An operator sets air pressure by hand with this part: pull up 3 mm, turn, push down to lock. It must stay locked when knocked and must not come off in use.

It sits on a fixed plastic neck, 22.7 mm in diameter; heights count from the neck's foot. Two humps, 23.5 mm across, at 1.9 to 2.8 mm can hold it up or down. A ridge of 23.8 mm lies at 4.4 to 4.9 mm. Twelve fixed teeth, 2.3 mm square, stand on a 20 mm circle from 14.5 to 18 mm. The screw to be turned ends in a 7 mm square, from 18.2 to 25.5 mm, which doesn't rise with the knob.

Turning takes up to 1 Nm. An M30x1.5 panel nut, 28.4 mm inside its thread, has to come off over the knob. Indoor use, 5 to 50 °C, 100,000 a year.

Pulling, turning and locking all happen inside one moulded cap. It is injection moulded in unfilled PA6, because its 23.2 mm bead must snap over the 23.8 mm ridge. That stretches it by 0.64 / 23.2 = 2.8%, and glass-filled nylon breaks near 3%. The same bead clicks over the two humps and so holds the knob up or down.

Twelve inner ribs reach 1.8 mm down between the fixed teeth when the knob is pushed in. Lifted 3 mm, they clear the teeth by 1.2 mm, while 4.2 mm of the screw's square is still in the hub, so it can be turned. The socket is 7.4 mm wide at its mouth and narrows slightly for draft.

Outside, 22 ribs give grip. They measure 28.1 mm across, the most that still passes the panel nut's 28.4 mm with a little play. At that radius 1 Nm takes 1,000 / 14 = 71 N at the rim.

The model, in CadQuery:

```python
"""Knob."""

import cadquery as cq

NECK_Z = 39
BONNET_TOP = 57
KNOB_D, KNOB_H, KNOB_SKIRT, KNOB_RIBS, KNOB_LIFT = 27.3, 27, 6.4, 22, 3
LOCK_TEETH = 12
SQUARE = 7


def spin(*points):
    """Revolves an outline of (radius, height) or (radius, height, corner radius) about the Z axis."""
    outline = cq.Sketch().polygon([p[:2] for p in points + points[:1]])
    for r, z, corner in (p for p in points if len(p) == 3):
        outline = outline.reset().vertices(cq.selectors.NearestToPointSelector((r, z, 0))).fillet(corner)
    return cq.Workplane("XZ").placeSketch(outline.reset()).revolve(360, (0, 0, 0), (0, 1, 0))


r = KNOB_D / 2
knob = spin((12.3, 0), (r - 0.4, 0), (r - 0.06, 0.35), (r, KNOB_SKIRT), (r - 0.2, KNOB_H, 0.6), (8, KNOB_H), (3, KNOB_H + 1, 15), (0, KNOB_H + 1),
            (0, KNOB_H - 2), (11.35, KNOB_H - 2, 0.6), (11.5, 15.4), (12.05, 14.8), (12.2, 1.7), (11.6, 1.1), (11.6, 0.7))

rib = (
    cq.Workplane("XY", origin=(0, 0, KNOB_SKIRT))
    .rect(1.6, 1.4)
    .extrude(KNOB_H - KNOB_SKIRT - 0.1, taper=0.5)
    .faces(">Z").edges(">X").chamfer(0.5)
)
ribs = (
    cq.Workplane("XY")
    .polarArray(r - 0.4, 90, 360, KNOB_RIBS)
    .eachpoint(lambda loc: rib.val().moved(loc))
)
knob = knob.union(ribs)

lock_z = BONNET_TOP + 1.2 - KNOB_LIFT - NECK_Z
lock = (
    cq.Workplane("XY", origin=(0, 0, lock_z))
    .rect(1.6 + 1, 1.6)
    .workplane(offset=KNOB_H - 1.5 - lock_z)
    .rect(1.9 + 1, 1.9)
    .loft()
)
locks = (
    cq.Workplane("XY")
    .polarArray(11.15, 180 / LOCK_TEETH, 360, LOCK_TEETH)
    .eachpoint(lambda loc: lock.val().moved(loc))
)
knob = knob.union(locks)

# hub with its square
hub = (
    cq.Workplane("XY", origin=(0, 0, KNOB_H - 2))
    .placeSketch(cq.Sketch().rect(SQUARE + 4.4, SQUARE + 4.4).vertices().fillet(2).reset())
    .extrude(BONNET_TOP + 0.3 - NECK_Z - KNOB_H + 2, taper=1)
)
square = (
    cq.Workplane("XY", origin=(0, 0, BONNET_TOP - NECK_Z))
    .rect(SQUARE + 0.4, SQUARE + 0.4)
    .extrude(NECK_Z + KNOB_H - 1 - BONNET_TOP, taper=0.6)
)

result = knob.union(hub).cut(square)
```
